This is the finger bone next to the knuckle in an artificial hand, in plain view and knocked daily. From the knuckle axis, z runs along the finger and y toward the palm. It turns 90 degrees on a 3 mm pin through two bearings, whose outer faces are 10.1 mm apart. At z = 28 a second 3 mm pin carries the outer segment's 8 mm tongue. A 2.5 mm drive pin pulls at y = 6.5, z = 6 with up to 405 N, and needs 3.5 mm of free way toward the fingertip so that a knock can fold the finger. A steel link crosses inside, from the knuckle to the outer segment. A fixed stop 4.6 mm wide meets the straight finger at z = 8.4. A pad with a spring fills the palm side. Neighbouring fingers stand about 17 mm apart. 600 are needed a year.

Thin cheeks must carry the pins and keep their looks under knocks, so I mill the piece from 303 stainless and polish it. It is 13.6 mm wide, which leaves over 3 mm between neighbours.

A fork 10.2 mm wide clears the bearing faces by 0.05 mm a side and leaves cheeks of 1.7 mm. The drive pin then presses on them with 405 / (2 x 1.7 x 2.5) = 48 MPa. Its slot is 2.6 mm wide and gives the 3.5 mm of way. An 8.3 mm channel takes the tongue, the crossed link and the pad, under a back 2 mm thick. That back ends square at z = 8.4 and meets the stop.

Both pivot holes are reamed while the blank is still solid, so the two cheeks stay in line. They have lead-ins on both sides, so a pin can go in from either.

CAD program (build123d, mm):

```python
"""First segment."""

import math
from collections import namedtuple
from build123d import *

Bore = namedtuple("Bore", "kind d at along depth blind sink", defaults=(False, 0))
PX = (1, 0, 0)
NX = (-1, 0, 0)
PITCH = {2: 0.4, 2.5: 0.45, 3: 0.5, 4: 0.7, 5: 0.8}  # ISO metric
PHALANX = 28
CRANK = (6.5, 6)
PIVOT_D = 3
DRIVE_PIN = 2.5
FINGER_WIDTH, FINGER_WAIST, FINGER_BACK, FINGER_ROUND = 13.6, 11.8, -6.5, 4
FORK_GAP, FORK_END, CHANNEL, CHANNEL_FLOOR, BRIDGE_END = 10.2, 8.4, 8.3, -4.5, 22.2
CHEEK_R, LOBE_R, EAR_END_R, PAD_SEAT, FOLD = 5.5, 2.7, 3.8, 5.5, 3.5
GUIDE_D = 5.5


def cross_bore(d, at, width):
    """A reamed pin hole along X, with its lead-in."""
    return Bore("ream", d, (width / 2, *at), NX, width, sink=round(d, 1) + 0.6)


SEGMENT_HOLES = [cross_bore(PIVOT_D, (0, z), FINGER_WIDTH) for z in (0, PHALANX)]
SIDE = Plane.YZ  # (y, z), along +X
FRONT = Plane.XZ  # (x, z), along -Y


def at_y(y):
    return FRONT.offset(-y)


def outline(plane, corners):
    """A polygon of corners (u, v) or (u, v, radius)."""
    with BuildSketch(plane) as sketch:
        flat = [c[:2] for c in corners]
        clockwise = sum(a[0] * b[1] - b[0] * a[1] for a, b in zip(flat, flat[1:] + flat[:1])) < 0
        Polygon(*(flat[::-1] if clockwise else flat), align=None)
        for u, v, radius in (c for c in corners if len(c) == 3):
            fillet(sketch.vertices().sort_by_distance((u, v, 0))[0], radius)
    return sketch.sketch


def belt(plane, wheels):
    """The outline of a belt led anticlockwise round wheels (u, v, radius); radius 0 is a corner, a negative one a hollow."""
    spans = []
    for (u0, v0, r0), (u1, v1, r1) in zip(wheels, wheels[1:] + wheels[:1]):
        heading = math.atan2(v1 - v0, u1 - u0) - math.asin((r1 - r0) / math.hypot(u1 - u0, v1 - v0))
        out = Vector(math.sin(heading), -math.cos(heading))
        spans.append((Vector(u0, v0) + out * r0, Vector(u1, v1) + out * r1, r1))
    with BuildSketch(plane) as sketch:
        with BuildLine():
            for (start, end, radius), (onward, _, _) in zip(spans, spans[1:] + spans[:1]):
                Line(start, end)
                if radius:
                    TangentArc(end, onward, tangent=end - start)
        make_face()
    return sketch.sketch


def slot(plane, start, end, width):
    return belt(plane, [(*start, width / 2), (*end, width / 2)])


def block(x, y, z, mode=Mode.ADD):
    """A box between pairs of coordinates."""
    with Locations((sum(x) / 2, sum(y) / 2, sum(z) / 2)):
        Box(abs(x[1] - x[0]), abs(y[1] - y[0]), abs(z[1] - z[0]), mode=mode)


def rod(d, at, along, length, mode=Mode.ADD, end_d=None):
    """A cylinder, or a cone, from a point along a direction."""
    with Locations(Plane(at, z_dir=along)):
        if end_d is None:
            Cylinder(d / 2, length, align=(Align.CENTER, Align.CENTER, Align.MIN), mode=mode)
        else:
            Cone(d / 2, end_d / 2, length, align=(Align.CENTER, Align.CENTER, Align.MIN), mode=mode)


def pilot(hole):
    """Diameter and depth of the drill that makes or precedes a hole."""
    if hole.kind == "tap":
        return hole.d - PITCH[hole.d], hole.depth + 2 * PITCH[hole.d] * hole.blind
    if hole.kind == "ream":
        return round(hole.d, 1) - (0.2 if hole.d > 2.5 else 0.1), hole.depth + 0.6 * hole.blind
    return hole.d, hole.depth


def bores(holes):
    for hole in holes:
        d, depth = pilot(hole)
        mouth = [(hole.sink / 2, 0), (hole.d / 2, (hole.sink - hole.d) / 2)] if hole.sink else [(hole.d / 2, 0)]
        floor = [(0, hole.depth)]
        if hole.blind and hole.kind != "flat":
            floor = [(d / 2, hole.depth), (d / 2, depth)] * (d < hole.d) + [(0, depth + 0.3 * d * (d < GUIDE_D))]
        plane = Plane(hole.at, z_dir=hole.along)
        profile = outline(Plane(hole.at, plane.x_dir, -plane.y_dir), [(0, 0), *mouth, (hole.d / 2, hole.depth), *floor])
        revolve(profile, Axis(hole.at, hole.along), mode=Mode.SUBTRACT)


def segment_plan():
    """The first segment seen from the back, with its waist."""
    half = FINGER_WIDTH / 2
    flank = [(half, -10), (half, 7, 20), (FINGER_WAIST / 2 - 0.2, 15, 30), (half, 23, 20), (half, PHALANX + 10)]
    return outline(at_y(FINGER_BACK), flank + [(-x, *rest) for x, *rest in flank[::-1]])


with BuildPart() as segment:
    extrude(segment_plan(), -20)
    fillet([e for e in segment.edges().group_by(Axis.Y)[0] if abs(e.center().X) > 1], FINGER_ROUND)
    extrude(belt(SIDE, [(0, 0, CHEEK_R), (*CRANK, LOBE_R), (CRANK[0], CRANK[1] + FOLD, LOBE_R), (PAD_SEAT + 2.7, 14.9, -2.7),
                        (PAD_SEAT - 5, 19, 5), (0, PHALANX, EAR_END_R), (FINGER_BACK - 1, 22, 0), (FINGER_BACK - 1, 12, 0)]),
            FINGER_WIDTH, both=True, mode=Mode.INTERSECT)
    with BuildSketch(FRONT):
        with Locations((0, FORK_END)):
            RectangleRounded(FORK_GAP, 20, 2.6, align=(Align.CENTER, Align.MAX))
        with Locations((0, BRIDGE_END)):
            RectangleRounded(CHANNEL, 20, 2.6, align=(Align.CENTER, Align.MIN))
    extrude(amount=20, both=True, mode=Mode.SUBTRACT)
    block((-CHANNEL / 2, CHANNEL / 2), (CHANNEL_FLOOR, 20), (0, PHALANX), Mode.SUBTRACT)
    # The drive pin rests at the wrist end of this slot; a knock folds the finger along it.
    extrude(slot(SIDE, (CRANK[0], CRANK[1] + 0.02), (CRANK[0], CRANK[1] + FOLD), DRIVE_PIN + 0.1), FINGER_WIDTH, both=True, mode=Mode.SUBTRACT)
    bores(SEGMENT_HOLES)
    for hole in SEGMENT_HOLES:  # a pivot pin goes in from either side
        rod(hole.sink, (-FINGER_WIDTH / 2, *hole.at[1:]), PX, (hole.sink - hole.d) / 2, Mode.SUBTRACT, hole.d)

result = segment.part
```
